- Front end of a toy cart: it keeps cargo in and takes the pitching between the cart and the figure that pulls it.
- Datum: centre line, at the level of the ground.
- Cart sides: inner faces at x = ±29.5, each with a slot 3 x 8.6, centred at height 29.5.
- Cart floor: 3 thick, upper face at 31, with a sprung tab 11.4 wide on the centre line.
- The figure's arms end in tenons 5 high, 3 thick and 3 long. They enter from the front at height 20, between x = 26.5 and 29.5 on each side. Further forward, the arms' hands are screwed to the cart sides, and those screws take the pull.
- A plug and its leads pass over the wall, from height 40.7 up.
- Load: up to about 30 N up or down on the tenons together, when a hand leans on the figure's head.
- 20,000 a year, used indoors.

Three joints at right angles meet in this wall, and a flat plate can serve them all. It is laser-cut from 3 mm plywood, like any sheet piece with slits 0.25 mm wide.

The top is at 38 mm. That gives the cargo a 7 mm sill and leaves 2.7 mm under the plug. The lower edge is at 15 mm, so 2.4 mm of wood remains below the tenons. With 15 N on each, that strip bends at about 15 x 1.7 / 3 = 8.5 MPa.

The tenons sit in notches open to the side edges, 5.1 high and 3.2 deep. The height is close, with 0.1 mm of play, because it takes the pitching between cart and figure; the depth is looser.

Above each notch a sprung tab, 8.8 high, grips the cart side. An 11.2 mm slot takes the floor's tab, 0.2 mm longer. The lower edge has an arch, 38 wide and 7 high.

CAD program (CadQuery, mm):

```python
"""Front wall."""

import cadquery as cq

PLY = 3  # slots are cut to the thickness of the batch
TAB, WIDE_TAB = 8.8, 11.4
GRIP = 0.2  # a slot is so much shorter than its tab
LEAD_IN, LEAD_IN_L = 0.25, 0.7  # a tab's tip tapers by 20 degrees, so that it doesn't lock on the slot's edge
PRONG, SLIT = 2.6, 0.25  # two slits make a tab's flanks springy
SLIT_DEPTH, SLIT_HOOK = 2.5, 2.1
FIT = 0.1  # play at a face that only locates
BAND_W = 53
CORNER_R = 2.5
BRACE_Z = 20
TENON_H = 5
CART_W = BAND_W + 2 * PLY  # between the sides, which lie against the hands
TRAY_Z = 31
WALL_TOP, FRONT_WALL_LOW, ARCH_W, ARCH_H = 38, 15, 38, 7
WALL_TAB_Z = TRAY_Z - PLY / 2


def tab(plane, width):
    """A tab that points to +y from the middle of its root."""
    flank, tip, taper = width / 2, width / 2 - LEAD_IN, PLY - LEAD_IN_L
    points = [(-flank, 0), (flank, 0), (flank, taper), (tip, PLY), (-tip, PLY), (-flank, taper)]
    return cq.Workplane(plane).polyline(points).close().extrude(PLY)


def slits(plane, width, hook=SLIT_HOOK):
    """The two slits of such a tab, which run on into the plate and turn outward."""
    inner, low = width / 2 - PRONG - SLIT / 2, -(SLIT_DEPTH + SLIT / 2)
    outer = inner + hook + SLIT / 2
    points = [
        (inner, low),
        (outer, low),
        (outer, low + SLIT),
        (inner + SLIT, low + SLIT),
        (inner + SLIT, PLY),
        (inner, PLY),
    ]
    return (
        cq.Workplane(plane)
        .polyline(points).close()
        .polyline([(-x, y) for x, y in points]).close()
        .extrude(PLY)
    )


def edge(side):
    """Where a tab stands on the wall's left (-1) or right (1) edge, with +y pointing outward."""
    return cq.Plane(origin=(side * CART_W / 2, WALL_TAB_Z, 0), xDir=(0, -side, 0), normal=(0, 0, 1))


# an end wall, drawn as (x, height above the ground)
wall = (
    cq.Workplane("XY")
    .center(0, (FRONT_WALL_LOW + WALL_TOP) / 2)
    .rect(CART_W, WALL_TOP - FRONT_WALL_LOW)
    .extrude(PLY)
)
arch = cq.Workplane("XY").center(0, FRONT_WALL_LOW).rect(ARCH_W, 2 * ARCH_H).extrude(PLY)
wall = (
    wall.cut(arch)
    .edges("|Z")
    .filter(lambda e: abs(e.Center().x) < ARCH_W / 2 + 0.1)
    .fillet(CORNER_R)
)

for side in (-1, 1):
    wall = wall.union(tab(edge(side), TAB)).cut(slits(edge(side), TAB))

slot = cq.Workplane("XY").center(0, TRAY_Z - PLY / 2).rect(WIDE_TAB - GRIP, PLY).extrude(PLY)
notches = (  # notches for the arms' tenons
    cq.Workplane("XY")
    .pushPoints([(-CART_W / 2, BRACE_Z), (CART_W / 2, BRACE_Z)])
    .rect(2 * (PLY + 2 * FIT), TENON_H + FIT)
    .extrude(PLY)
)

result = wall.cut(slot).cut(notches)
```
